This piece is the inboard half of the port tail cone on a twin-boom unmanned aircraft, and it also gives the inboard face of the fin below the cone. We need 60 a year.

Datum: the boom's centreline at the joint, measured aft and up.
- At the joint the boom is 84 × 110 mm.
- The outboard half meets this one on the vertical middle plane.
- The upper fin starts 59 mm up, from 333 to 896 mm aft.
- The lower fin ends on a separate skid 193 mm down, from 892 to 1,044 mm aft.
- The tailplane comes in from inboard, 16 mm up. It is 53 mm thick at most, its fixed part runs from 270 to 608 mm aft, and it is bolted to a plate on the middle plane.

Frames and a spar inside take the tail's loads and any blow on the skid. The skin bears air load and twist.

Cone and lower fin are formed as one skin. Both open toward the same middle plane, so one shallow one-sided tool releases them together, and there is no joint where the fin leaves the cone.

The material is copolyester, 0.9 mm thick, trimmed on a router and painted. It has to bear air load and twist between the frames.

The cone keeps the boom's section at first and narrows over its last 440 mm, so that it runs out into the fin.

The tailplane has to reach the plate on the middle plane, so this half has an opening in the tailplane's own section, 1 mm larger all round and 4 mm longer at the back. The skin stops 0.09 mm short of the middle plane, which leaves a glue line between the halves. At the front it stands 0.4 mm behind the joint face, which keeps it clear of the boom's cover.

The model, in FreeCAD:

```python
"""Port inner cone half. X runs outboard from the middle plane, Y aft and Z up; the brief's datum lies at Y 2400, Z 535."""

import FreeCAD as App
import Part
from FreeCAD import Vector
from math import atan2, copysign, cos, degrees, hypot, pi, radians, sin, tan

SKIN = 0.6
SHELL = 0.9
SEAM_DRAFT = 0.04
BOND, BUTT = 0.1, 0.09  # glue lines: under a skin, and to each side of a seam
SIDES = (1, -1)  # port, starboard
CONTROL_CHORD, CONTROL_R, COVE = 95, 11, 7
WEDGE = degrees(atan2(CONTROL_R - SKIN, CONTROL_CHORD))  # half the wedge's angle
BOOM_Z = 535
BOOM_HALF = 42
BOOM_HIGH = 55
BOOM_FULL = 2.8
BOOM_SPLIT = 2400
CONE_END = 3200
CONE_TAPER = 440
CONE_IN = (37, 33)
CANT, FIN_GAP = 14, 0.25  # the glue line at the fin skins' ends
FIN_ROOT, FIN_TIP = ((2733, 594), (3296, 594), 31), ((3221, 957), (3500, 985), 15)  # leading edge, trailing edge, fullness
NOTCH, VENTRAL_TIP = FIN_ROOT[1], ((3350, 322), (3456, 322), 9)  # the upright ventral fin's trailing edge runs straight up to the notch
VENTRAL_RAKE = (VENTRAL_TIP[1][0] - NOTCH[0]) / (NOTCH[1] - VENTRAL_TIP[1][1])
VENTRAL_ROOT, FIN_STUB = (((y, z), (NOTCH[0] + VENTRAL_RAKE * (NOTCH[1] - z), z), full) for y, z, full in ((2882, 484, 24), (2717, 582, 31)))
FIN_CAP = [(20, 1), (13, 0.9), (7, 0.7), (2.5, 0.42), (0, 0.14)]  # how far short of the tip, and thickness as a fraction
TAIL_TE, TAIL_Z, TAIL_CHORD, TAIL_FULL = 3110, 551, 440, 25


def ease(value, start, end):
    t = min(max((value - start) / (end - start), 0), 1)
    return t * t * (3 - 2 * t)


def spline(points, start, end):
    """A cubic spline through points one apart in parameter, with the given derivatives at its ends."""
    last = len(points) - 1
    inner = list(points)
    for _ in range(40):  # each sweep cuts the error to about a quarter
        inner[0] = (points[0] * 3 + start - inner[1]) * 0.5
        for k in range(1, last):
            inner[k] = (points[k] * 6 - inner[k - 1] - inner[k + 1]) * 0.25
        inner[last] = (points[last] * 3 - end - inner[last - 1]) * 0.5
    poles = [points[0], points[0] + start * (1 / 3), *inner[1:-1], points[last] - end * (1 / 3), points[last]]
    curve = Part.BSplineCurve()
    curve.buildFromPolesMultsKnots(poles, [4] + [1] * (last - 1) + [4], [float(k) for k in range(last + 1)], False, 3)
    return curve.toShape()


def oval(y, half, low, waist, top, above, below):
    """A closed section across Y; above and below say how full it is (2 is an ellipse). Its halves keep their draft up to the seam."""
    points, count = [], 12
    for k in range(count + 1):
        c, s = sin(pi * k / count), -cos(pi * k / count)
        high, power = (top - waist, above) if s > 0 else (waist - low, below)
        r = (abs(c) ** power + abs(s) ** power) ** (-1 / power)
        points.append((half * r * c, waist + (high - SEAM_DRAFT * half * r * c * (1 - r * c) ** 2) * r * s))
    run = points[1][0]
    return Part.Wire([spline([Vector(side * u, y, z) for u, z in points[::side]], *[Vector(k, 0, SEAM_DRAFT) * (run * side) for k in SIDES]) for side in SIDES])


def boom_section(y, wall, wide=1.0, high=1.0):
    rise, full = (BOOM_HIGH - wall) * high, BOOM_FULL + wall / BOOM_HALF
    return oval(y, (BOOM_HALF - wall) * wide, BOOM_Z - rise, BOOM_Z, BOOM_Z + rise, full, full)


def raised(points):
    """The same curve with one more control point."""
    return [points[0], *[tuple(q + (p - q) * k / len(points) for p, q in zip(a, b)) for k, (a, b) in enumerate(zip(points, points[1:]), 1)], points[-1]]


def inset(points, wall):
    """An aerofoil's control polygon, from the trailing edge over the top and back, moved in by wall."""
    if not wall:
        return points
    legs, upper, lower = [], points[1:6], points[5:10]
    while 0 < wall < 2 and len(upper) < 15:  # a thin skin keeps its thickness round the nose
        upper, lower = raised(upper), raised(lower)
    points = [points[0], *upper, *lower[1:], points[-1]]
    for (a, b), (c, d) in zip(points, points[1:]):
        length = hypot(c - a, d - b)
        u, v = (d - b) / length, (a - c) / length
        legs.append((u, v, u * a + v * b + wall))
    moved = []
    for (x, y), (a, b, e), (c, d, f) in zip(points, legs[-1:] + legs, legs):
        cross = a * d - b * c
        moved.append(((e * d - b * f) / cross, (a * f - e * c) / cross) if abs(cross) > 1e-6 else (x + c * wall, y + d * wall))
    return moved + moved[:1]


def aerofoil(points, spans=1):
    """From its control points: a straight run, two curves that meet at the nose, and a straight run back."""
    points, nose = [Vector(p) for p in points], len(points) // 2
    edges = [Part.makeLine(points[0], points[1])]
    for side in (points[1:nose + 1], points[nose:-1]):
        curve = Part.BezierCurve()
        curve.setPoles(side)
        whole = curve.toShape()
        cuts = [0.0, *[whole.getParameterByLength(whole.Length * k / spans) for k in range(1, spans)], 1.0]
        edges += [curve.toShape(a, b) for a, b in zip(cuts, cuts[1:])]
    edges.append(Part.makeLine(points[-2], points[-1]))
    if (points[-1] - points[0]).Length > 1e-6:
        edges.append(Part.makeLine(points[-1], points[0]))
    return Part.Wire(edges)


def even_foil(chord, straight, slope, full, wall, skin=SKIN):
    """Control points of a symmetric section, measured forward from its trailing edge."""
    rest = chord - straight
    side = [(0, 0), (straight, straight * slope), (straight + 0.2 * rest, (straight + 0.2 * rest) * slope), (straight + 0.65 * rest, full), (chord, 0.55 * full)]
    side = [(s, skin + h) for s, h in side]
    return inset(side + [(chord, 0)] + [(s, -h) for s, h in side[::-1]], wall)


def tail_section(x, wall=0.0):
    return aerofoil([(x, -s, z) for s, z in even_foil(TAIL_CHORD, TAIL_CHORD / 2, tan(radians(WEDGE)), TAIL_FULL, wall)])


def lean(z):
    """How far the fin stands outboard of the boom's middle."""
    return tan(radians(CANT)) * max(z - NOTCH[1], 0)


def fin_point(y, z):
    return Vector(lean(z), y, z)


FIN_EDGE = (fin_point(*FIN_TIP[1]) - fin_point(*FIN_ROOT[1])).normalize()
FIN_NORMAL = Vector(cos(radians(CANT)), 0, -sin(radians(CANT)))
FIN_AFT = FIN_EDGE.cross(FIN_NORMAL)


def fin_section(root, tip, wall, short):
    """The section that lies short of the tip by so much (None: at the root)."""
    t = 0 if short is None else 1 - short / abs(tip[1][1] - root[1][1])
    nose, edge = (fin_point(*a) + (fin_point(*b) - fin_point(*a)) * t for a, b in zip(root[:2], tip[:2]))
    chord, along = (nose - edge).Length, (nose - edge).normalize()
    slope = tan(radians(WEDGE)) * along.cross(FIN_EDGE).Length
    full, sweep = root[2] + (tip[2] - root[2]) * t, along.cross((fin_point(*tip[0]) - fin_point(*root[0])).normalize()).Length
    points = even_foil(chord - wall * (1 / sweep - 1), chord * (0.45 if root is VENTRAL_ROOT else 0.61), slope, full, wall, SHELL)
    skew = tan(radians(WEDGE)) * FIN_AFT.x
    return aerofoil([edge + along * s + Vector(h / (FIN_NORMAL.x + copysign(1, h) * skew), 0, 0) for s, h in points], 3)


def ventral_blade(wall=0.0):
    """From the skid up through the tail cone to the fin's root."""
    lower = [fin_section(VENTRAL_ROOT, VENTRAL_TIP, wall, short) for short in (8 if wall else FIN_CAP[0][0] + BOND, 65, 115, None)]
    upper = [fin_section(FIN_STUB, FIN_ROOT, wall, short) for short in (None, -12 if wall else FIN_GAP)]
    return Part.makeLoft(lower + upper, True, True)


def tail_cone(wall=0.0):
    stations = [BOOM_SPLIT - 10 + (CONE_END - BOOM_SPLIT + 10) * k / 12 for k in range(13)]
    taper = [max(1 - (CONE_END - y) / CONE_TAPER, 0) ** 2.5 for y in stations]
    sections = [boom_section(y, wall, 1 - CONE_IN[0] * t / (BOOM_HALF - wall), 1 - CONE_IN[1] * t / (BOOM_HIGH - wall)) for y, t in zip(stations, taper)]
    return Part.makeLoft(sections, True, False, False, 8)


def cone_body(wall=0.0):
    return ventral_blade(wall).fuse(tail_cone(wall))


def slab(x0, x1, y0, y1, z0, z1):
    return Part.makeBox(x1 - x0, y1 - y0, z1 - z0, Vector(x0, y0, z0))


def corners_of(section):
    """A cut-out's corners (y, z) round an aerofoil."""
    corners = []
    for edge in section.OrderedEdges:
        for k in range(1 if isinstance(edge.Curve, (Part.Line, Part.LineSegment)) else 24):
            p = edge.valueAt(edge.getParameterByLength(edge.Length * ease(k, 0, 24)))
            corners.append((p.y, p.z))
    return corners


HINGE_AHEAD = hypot(CONTROL_CHORD, CONTROL_R - SKIN)
TAIL_END = -HINGE_AHEAD - COVE + 1


def make_port_inner_cone_half():
    """The inboard half of the port tail cone, in one with the ventral fin."""
    piece = slab(-100, -BUTT, BOOM_SPLIT + 0.4, 3520, 300, 700)
    piece = piece.common(cone_body())
    piece = piece.cut(cone_body(SHELL))
    # socket for the tailplane
    corners = [Vector(0, TAIL_TE + y, TAIL_Z + z) for y, z in corners_of(tail_section(0, -1))]
    socket = Part.Face(Part.makePolygon(corners + corners[:1])).extrude(Vector(-60, 0, 0))
    socket = socket.common(slab(-100, 100, TAIL_TE - TAIL_CHORD - 5, TAIL_TE + TAIL_END + 4, TAIL_Z - 50, TAIL_Z + 50))
    return piece.cut(socket).removeSplitter()


result = make_port_inner_cone_half()
Part.show(result)
```
